Three proximity switches tell a slide where it is. Each needs a holder on the side of the slide's bed.

1. The bed's side wall is 4 mm thick and 62 mm high. It has two M5 clearance holes, 18 mm apart and 42 mm below the bed's top.
2. The switch is an M12 × 1 barrel, 70 mm long, upright, with its cable leaving at the bottom. Its axis stands 25 mm outside the wall.
3. Its tip must come 77 mm above the bed's top, where a steel flag passes 2 mm over it. The height must be adjustable.
4. Two nuts, 18 mm across flats and 6 mm thick, lock the barrel.
5. The only loads are the switch's weight, its cable and the slide's jolts.

Sixty are needed a year.

An angle with one bend does this job, so I laser-cut it from 3 mm 5052-H32 and fold it with a 4 mm inner radius. It is 36 mm wide.

The long leg lies flat against the wall and ends 12 mm below the two M5 holes. The tab's upper face stands 45 mm above the bed. That puts it near the middle of the barrel: 32 mm of the switch stands above and 38 mm below, so both nuts have thread to spare for setting the 2 mm gap.

The 12.5 mm hole lets the barrel slide without being screwed through. Its centre is 22 mm from the leg's outer face. A nut reaches 10.4 mm at its corners, so it turns clear of the bend. The tab runs 16 mm past the hole's centre, which leaves nearly 10 mm of metal at the end.

The part in FreeCAD (millimetres):

```python
"""Switch bracket."""

import math
import FreeCAD as App
import Part
from FreeCAD import Vector

X, Y, Z = Vector(1, 0, 0), Vector(0, 1, 0), Vector(0, 0, 1)
BOTH = (1, -1)
CLEARANCE = {3: 3.4, 4: 4.5, 5: 5.5, 6: 6.6, 8: 9}
BRACKET_T = 3
BRACKET_R = 4
BED_W = 340
SWITCH_X = -195
SWITCH_TAB = 45
SWITCH_SCREW = (9, -42)
WIDTH = 36


def clear(points, along, m, depth):
    """Clearance holes for screws of size m, entered from the side of the head."""
    return [Part.makeCylinder(CLEARANCE[m] / 2, depth, Vector(*p), along) for p in points]


SWITCH_REACH = SWITCH_X + BED_W / 2
SWITCH_BRACKET_SCREWS = clear([(-BRACKET_T, s * SWITCH_SCREW[0], SWITCH_SCREW[1]) for s in BOTH], X, 5, BRACKET_T)

# The section of bent sheet; BRACKET_R is the inner radius
bottom = SWITCH_SCREW[1] - 12
end = SWITCH_REACH - 16
outer_r = BRACKET_R + BRACKET_T
bend = Vector(-outer_r, -WIDTH / 2, SWITCH_TAB - outer_r)
diagonal = Vector(math.sqrt(0.5), 0, math.sqrt(0.5))

p1 = Vector(0, -WIDTH / 2, bottom)
p2 = bend + X * outer_r
p3 = bend + Z * outer_r
p4 = Vector(end, -WIDTH / 2, SWITCH_TAB)
p5 = Vector(end, -WIDTH / 2, SWITCH_TAB - BRACKET_T)
p6 = bend + Z * BRACKET_R
p7 = bend + X * BRACKET_R
p8 = Vector(-BRACKET_T, -WIDTH / 2, bottom)

section = Part.Wire([
    Part.LineSegment(p1, p2).toShape(),
    Part.Arc(p2, bend + diagonal * outer_r, p3).toShape(),
    Part.LineSegment(p3, p4).toShape(),
    Part.LineSegment(p4, p5).toShape(),
    Part.LineSegment(p5, p6).toShape(),
    Part.Arc(p6, bend + diagonal * BRACKET_R, p7).toShape(),
    Part.LineSegment(p7, p8).toShape(),
    Part.LineSegment(p8, p1).toShape(),
])
part = Part.Face(section).extrude(Y * WIDTH)

switch_hole = Part.makeCylinder(12.5 / 2, BRACKET_T, Vector(SWITCH_REACH, 0, SWITCH_TAB), -Z)
for hole in SWITCH_BRACKET_SCREWS + [switch_hole]:
    part = part.cut(hole)

result = part
Part.show(result)
```
